To balance the arm of a hand-lever shear we need about 49 kg on a steel bar behind the pivot, with its centre of mass near 68 mm from the bar's free end. Quantity: 300 a year.

The bar is 58 mm high and 20 mm thick, and straight for 280 mm from its free end, which is the datum. A 14 mm hole crosses it 26 mm from the end, 2 mm below its centreline. The weight must be pinned there, so that it can never slide off, and must not rattle when the arm reaches its stops. Spanners can reach only from the rear side.

Fitters hoist the weight on while the arm is locked open. The bar then slopes down toward its free end at 34 degrees.

Keep it cheap. The foundry next door will not guarantee iron thicker than about 60 mm.

Iron is the cheapest mass here, and 6.8 dm³ x 7.2 kg/dm³ gives 49 kg. The block is 162 mm long and 194 mm thick. Its height grows from 154 mm to 328 mm toward the bar's free end, which moves the mass outward, where it has more leverage.

A solid block might not freeze sound. The cored slot therefore widens inside into a hollow that leaves 56 mm walls.

The slot is 24 x 62 mm, 4 mm over the bar each way, so it needs no machining. Two M12 bolts enter from the rear through the solid ends: one passes through the bar's hole, the other presses on the bar and takes up the play. Only the 26 mm next to the slot is threaded; the rest is drilled 14 mm.

An M10 hole for a lifting eye stands square to the sloping top, in line with the centre of mass. The weight then hangs at about 27 degrees, close to the open bar's slope.

The model, in CadQuery:

```python
"""Counterweight."""

import math
import cadquery as cq

DRAFT = 1.2  # on all castings
WEIGHT_L, WEIGHT_T, WEIGHT_H, WEIGHT_SLOT = 162, 194, (328, 154), (24, 62)
WEIGHT_WALL = 56
WEIGHT_SCREWS = (28, 132)  # one bolt pins the bar through a hole, one clamps it
PITCH = {6: 1, 8: 1.25, 10: 1.5, 12: 1.75, 16: 2}


def turned(profile):
    """A solid of revolution about z through (radius, z)."""
    return cq.Workplane("XZ").polyline(profile).close().revolve(360, (0, 0, 0), (0, 1, 0))


def tapped(d, depth):
    """A tapped hole down from z = 0, with the tap drill's hole and point under it."""
    core, drilled = round(d - PITCH[d], 1) / 2, depth + 4
    return turned([(0, 1), (d / 2, 1), (d / 2, -depth), (core, -depth), (core, -drilled), (0, -drilled - 0.6 * core)])


SLOPE = math.radians(DRAFT)
WEIGHT_WAY, WEIGHT_TAP = (math.cos(SLOPE), 0, math.sin(SLOPE)), 26  # the bolts stand square to the drafted back
WEIGHT_TAPER, EYE_Z = (WEIGHT_H[0] - WEIGHT_H[1]) / 2 / WEIGHT_L, 120  # M10 for a lifting eye, over the centre of mass
WEIGHT_EYE = cq.Plane(origin=(0, WEIGHT_H[0] / 2 - EYE_Z * WEIGHT_TAPER, EYE_Z), normal=(0, 1, WEIGHT_TAPER))


def weight_block(wall=0):
    """Stands on its large end, 2 mm past the bar's free end; the bar runs along z, x points to the rear and y up. All faces lie wall deep inside the casting's."""
    bottom, top = wall, WEIGHT_L - wall

    def tapered(plane, half, taper):
        inset = wall * math.hypot(1, taper)
        low, high = (half - z * taper - inset for z in (bottom, top))
        return (
            cq.Workplane(plane)
            .polyline([(-low, bottom), (low, bottom), (high, top), (-high, top)])
            .close()
            .extrude(WEIGHT_H[0], both=True)
        )

    return tapered("XZ", WEIGHT_T / 2, math.tan(SLOPE)).intersect(tapered("YZ", WEIGHT_H[0] / 2, WEIGHT_TAPER))


def weight_casting():
    return weight_block().edges("not(<Z)").fillet(4)


def weight_hollow():
    # the slot widens inside, so that no wall is too thick to freeze sound
    return weight_block(WEIGHT_WALL).edges().fillet(10)


weight = (
    weight_casting()
    .cut(cq.Workplane("XY").box(*WEIGHT_SLOT, 3 * WEIGHT_L))
    .cut(weight_hollow())
)

seat = WEIGHT_SLOT[0] / 2 + WEIGHT_TAP
clearance = turned([(0, -4.2), (0.1, -4.2), (14 / 2, 0), (14 / 2, WEIGHT_T), (0, WEIGHT_T)]).translate((0, 0, seat))
for z in WEIGHT_SCREWS:
    plane = cq.Plane(origin=(0, 0, z), normal=WEIGHT_WAY)
    weight = weight.cut(cq.Workplane(plane).circle(12 / 2).extrude(WEIGHT_T))
    weight = weight.cut(cq.Workplane(obj=clearance.val().moved(plane.location)))

weight = weight.cut(cq.Workplane(obj=tapped(10, 20).val().moved(WEIGHT_EYE.location)))

result = weight
```
